- A nylon cable chain climbs a column and bends backward to a moving slide. This part carries it over the bend, and the chain glides on it at up to 20 mm/s.
- It sits on an upright sheet guide, 4 mm thick and 45 mm high. Datum: middle of the guide's front face; y backward, z up.
- The guide has two 4.5 mm holes at z 0, 38 mm apart, centred on the chain.
- Chain: 61 mm wide and 23 mm thick. Its back climbs at y -11.4. It may not bend tighter than 48 mm at its middle.
- The slide's shelf passes overhead at z 44.
- Load: the chain and its cable, a few newtons.
- Dry, no grease; 150 a year.

Nylon has to slide here without grease, so I choose acetal, milled from block; 150 a year would not pay for a mould.

The gliding face is an arc of 40 mm radius. With half the chain's thickness, its middle bends at 51.5 mm, safely above its limit of 48. The arc starts about 0.9 mm behind the climbing chain and peaks at z 42.5, which leaves 1.5 mm under the shelf. It runs back to y 46.5, where the edge is rounded by 3 mm. At 64 mm the shoe is a little wider than the chain.

A step in the back hooks over the guide's top edge. The sheet carries the chain's weight, and two M4 screws only keep the shoe in place. They go into brass inserts, because threads cut in acetal would wear. The insert holes are 7 mm deep and leave about 3.2 mm under the gliding face.

The model, in build123d:

```python
"""Chain shoe. y and z start at the brief's datum; x starts at the column's side, 52.5 from the chain's middle."""

from typing import NamedTuple
from build123d import *

FRONT = (0, -1, 0)
STANDING = (Align.CENTER, Align.CENTER, Align.MIN)
PITCH = {3: 0.5, 4: 0.7, 5: 0.8, 6: 1.0, 8: 1.25}


class Holes(NamedTuple):
    """Like holes: their mouths, the way into the acetal, and how they are finished."""

    at: list
    way: tuple
    d: float
    depth: float
    kind: str = "drilled"
    through: bool = True
    sink: tuple = (0, 0)
    lead_in: float = 0


def row(count, pitch, middle=0):
    return [middle + pitch * (k - (count - 1) / 2) for k in range(count)]


COLUMN_X = (5, 57.5)
GUIDE_H = 45
GUIDE_END = 141
CHAIN_X = 110
END_SCREWS = 38
GUIDE_REACH = GUIDE_END - COLUMN_X[1]
SHOE_X, SHOE_R, SHOE_CENTRE, SHOE_SKIRT, SHOE_TAIL, SHOE_TAIL_R = (GUIDE_REACH - 64, GUIDE_REACH), 40, (29.5, 2.5), 20, 46.5, 3
SHOE_SCREW_X, INSERT = row(2, END_SCREWS, CHAIN_X - COLUMN_X[1]), (5.6, 6.5)
SHOE_INSERT_HOLES = Holes([(x, 0, 0) for x in SHOE_SCREW_X], FRONT, INSERT[0], INSERT[1] + 0.5, through=False)


def block(xs, ys, zs, mode=Mode.ADD):
    with Locations((min(xs), min(ys), min(zs))):
        Box(abs(xs[1] - xs[0]), abs(ys[1] - ys[0]), abs(zs[1] - zs[0]), align=Align.MIN, mode=mode)


def barrel(d, z0, z1, mode=Mode.ADD):
    with Locations((0, 0, min(z0, z1))):
        Cylinder(d / 2, abs(z1 - z0), align=STANDING, mode=mode)


def drill(*patterns):
    for holes in patterns:
        with Locations(*[Plane(p, z_dir=holes.way) for p in holes.at]):
            barrel(holes.d, 0, holes.depth, Mode.SUBTRACT)
            if holes.kind == "tapped" and not holes.through:
                barrel(holes.d - PITCH[holes.d], 0, holes.depth + 2 * PITCH[holes.d], Mode.SUBTRACT)
            if holes.kind == "reamed" and not holes.through:
                barrel(holes.d - 0.2, 0, holes.depth + 0.5, Mode.SUBTRACT)
            if holes.sink[1]:
                barrel(holes.sink[0], 0, holes.sink[1], Mode.SUBTRACT)
            if holes.lead_in:
                Cone(holes.d / 2 + holes.lead_in, holes.d / 2, holes.lead_in, align=STANDING, mode=Mode.SUBTRACT)
            if holes.lead_in and holes.through:
                with Locations((0, 0, holes.depth - holes.lead_in)):
                    Cone(holes.d / 2, holes.d / 2 + holes.lead_in, holes.lead_in, align=STANDING, mode=Mode.SUBTRACT)


with BuildPart() as shoe:
    with BuildSketch(Plane.YZ.offset(SHOE_X[0])):
        with Locations(SHOE_CENTRE):
            Circle(SHOE_R)
        with Locations((SHOE_TAIL, -SHOE_SKIRT)):
            Rectangle(2 * SHOE_R, 2 * SHOE_R, align=(Align.MAX, Align.MIN), mode=Mode.INTERSECT)
    extrude(amount=SHOE_X[1] - SHOE_X[0])
    fillet(shoe.edges().filter_by(Axis.X).group_by(Axis.Y)[-1].sort_by(Axis.Z)[-1], SHOE_TAIL_R)
    block(SHOE_X, (0, SHOE_TAIL), (-SHOE_SKIRT, GUIDE_H / 2), Mode.SUBTRACT)  # it hooks over the guide's top edge
    drill(SHOE_INSERT_HOLES)

result = shoe.part
```
